Design a screw cap for a drone's 45-litre spray tank, opened at every refill by someone in wet gloves.

It goes on a neck with an M110 × 3 outside thread. A strainer's rim, 100 mm across and 1.5 mm thick, lies on top of the neck with a 2 mm O-ring round it. The cap comes down on that rim and squeezes the ring. From the neck's top there is 21 mm down to its flange.

The pumps take out up to 40 L/min, so as much air must come in, yet no mix may splash out. A bought rubber valve does this: a 22 mm disc that lies under the lid, on a 4 mm stem through it; it suits a lid 2.5 mm thick. Sun, farm chemicals, −10 to 45 °C. 3,000 a year.

Wet gloves, chemicals and a cheap everyday part suggest polypropylene, injection-moulded. It must be a black, UV-stabilised copolymer: plain polypropylene turns brittle in the sun, and the homopolymer also near 0 °C. The thread is cut afterwards on a lathe, so the tool needs no unscrewing core.

The lid is 2.5 mm thick, as the valve's stem requires, and flat underneath, so it meets the strainer's rim squarely and that rim limits the squeeze on the O-ring. The skirt is 17 mm deep. It ends 15.5 mm below the neck's top and stays 5.5 mm clear of the flange. Outside the thread's 110 mm, 2.4 to 3 mm of wall remains. Sixteen round ribs give the glove its grip.

Air enters through six 4 mm holes on a 7 mm radius, round the valve's 4 mm stem hole. They reach out to 9 mm, so the valve's 11 mm radius covers them. Their 75 mm² passes 40 L/min at about 9 m/s, a loss of only about 1 millibar.

The model, in build123d:

```python
"""Fill cap."""

import math
from build123d import *

Z = Vector(0, 0, 1)
WALL = 2.5  # thickness of the lid
NECK_D = 110


def sin(angle):
    return math.sin(math.radians(angle))


def tan(angle):
    return math.tan(math.radians(angle))


def sketch(corners, way="z", level=0):
    """A face across x (u, v = y, z), across y (x, z) or across z (x, y)."""
    points = [Vector({"x": (level, u, v), "y": (u, level, v), "z": (u, v, level)}[way]) for u, v, *_ in corners]
    bends = []
    for k, (p, c) in enumerate(zip(points, corners)):
        a, b = (points[k - 1] - p).normalized(), (points[(k + 1) % len(points)] - p).normalized()
        r, half = c[2] if c[2:] else 0, a.get_angle(b) / 2
        bends.append((p + a * (r / tan(half)), p + (a + b).normalized() * (r / sin(half) - r), p + b * (r / tan(half))) if r else (p,))
    edges = []
    for this, after in zip(bends, [*bends[1:], bends[0]]):
        if len(this) == 3:
            edges.append(Edge.make_three_point_arc(*this))
        if (after[0] - this[-1]).length > 1e-5:
            edges.append(Edge.make_line(this[-1], after[0]))
    return Face(Wire(edges))


def boss(at, along, d, length, draft=0, mode=Mode.ADD):
    plane = Plane(Vector(at), z_dir=along)
    add(Solid.make_cone(d / 2, d / 2 - length * tan(draft), length, plane) if draft else Solid.make_cylinder(d / 2, length, plane), mode=mode)


def turned(profile, mode=Mode.ADD):
    """A revolve of (radius, z) about z."""
    revolve(sketch(profile, "y"), Axis.Z, mode=mode)


def screw_cap(d, skirt, ribs):
    """Origin under the lid, the skirt toward -z."""
    with BuildPart() as rib:
        boss((d / 2 + 2.4, 0, -skirt), Z, 4.4, skirt, 1.5)
    with BuildPart() as cap:
        turned([(0, 0), (d / 2, 0), (d / 2, -skirt), (d / 2 + 3, -skirt), (d / 2 + 2.3, WALL, 2), (0, WALL)])
        with PolarLocations(0, ribs, 5):
            add(rib.part)
    return cap.part


FILL_SKIRT = 17
VENT_STEM = 4

with BuildPart() as cap:
    add(screw_cap(NECK_D, FILL_SKIRT, 16))
    Hole(VENT_STEM / 2)
    with PolarLocations(7, 6):  # air for 40 L/min, behind an umbrella valve
        Hole(2)

result = cap.part
```
